When a ribbed silicone finger is inflated, its ribs want to balloon. Each rib needs a rigid half ring round its back to stop that, while the folds between ribs stay free to open.

Work from the finger's centre line, which lies 6.5 mm in from its gripping face. A rib is half round toward the back, with a 9.4 mm outer radius, and has straight sides toward the gripping face. Ribs repeat every 9 mm, and at least 3 mm of each pitch must stay free. The finished finger may be 24 mm wide at most. The air chamber is 14.4 mm wide inside the rib and sees 0.95 bar.

Liquid silicone is cast against the ring at room temperature and must never come loose. The outside rubs against crates and hands. A hand uses 21, so 2,100 a year.

Air pushes each ring backward with at most 0.095 × 14.4 × 9 = 12 N, so each leg carries 6 N. A section of 1.6 x 5 mm takes that pull at about 0.8 MPa, and a width of 5 mm leaves 4 mm of every pitch for the fold.

Bending counts for more, as the ring is open. Up to 6 mm of straight side lies beyond each leg, and air pushes it outward with at most 0.095 × 6 × 9 = 5.1 N. The leg takes about half of that, 10.7 mm from the middle of the ring's back: 27 N mm, or about 13 MPa. Sintered PA12 breaks at about 48 MPa.

The harder demand is the grip on silicone. Sintered PA12 leaves a rough, porous bore that the liquid rubber keys into; a smooth moulded bore would give it less hold. The bore is also primed before casting, because silicone hardly bonds to bare PA12. Hundreds of such small rings fit in one build, so 2,100 a year needs no tool. They lie flat, so the layers run round the finger.

The ring has an 11 mm outer radius, and its legs end 0.5 mm past the centre line. Each ends in a rounded hook, 1.4 mm long and 0.6 mm proud of the bore. The silicone flows round it, which holds the leg when the rib pulls. The outer rims are bevelled by 0.3 mm.

The model, in CadQuery:

```python
"""Band."""

import math
import cadquery as cq

WIDTH = 22
BAND_W = 5
BAND_T = 1.6
BAND_EDGE = 0.3
RIB_R = WIDTH / 2 - BAND_T
BAND_LEG, HOOK, HOOK_L = 0.5, 0.6, 1.4  # the silicone is moulded round a hook on each leg of a band


def d_section(radius, front):
    """A half round toward the back, with straight sides forward to x = front."""
    return (
        cq.Workplane("XY")
        .moveTo(0, radius)
        .threePointArc((-radius, 0), (0, -radius))
        .lineTo(front, -radius)
        .lineTo(front, radius)
        .close()
    )


hooks = (
    cq.Workplane("XY")
    .pushPoints([(BAND_LEG - HOOK_L / 2, side * RIB_R) for side in (1, -1)])
    .box(HOOK_L, 2 * HOOK, BAND_W)
    .edges("|Z")
    .fillet(HOOK / 2)
)

band = (
    d_section(WIDTH / 2, BAND_LEG)
    .extrude(BAND_W / 2, both=True)
    .cut(d_section(RIB_R, BAND_LEG).extrude(BAND_W / 2, both=True))
    .union(hooks)
)

band = (
    band.faces("|Z")
    .edges()
    .filter(lambda e: min(math.hypot(p.x, p.y) for p in (e.startPoint(), e.endPoint())) > RIB_R + 1)
    .chamfer(BAND_EDGE)
)

result = band
```
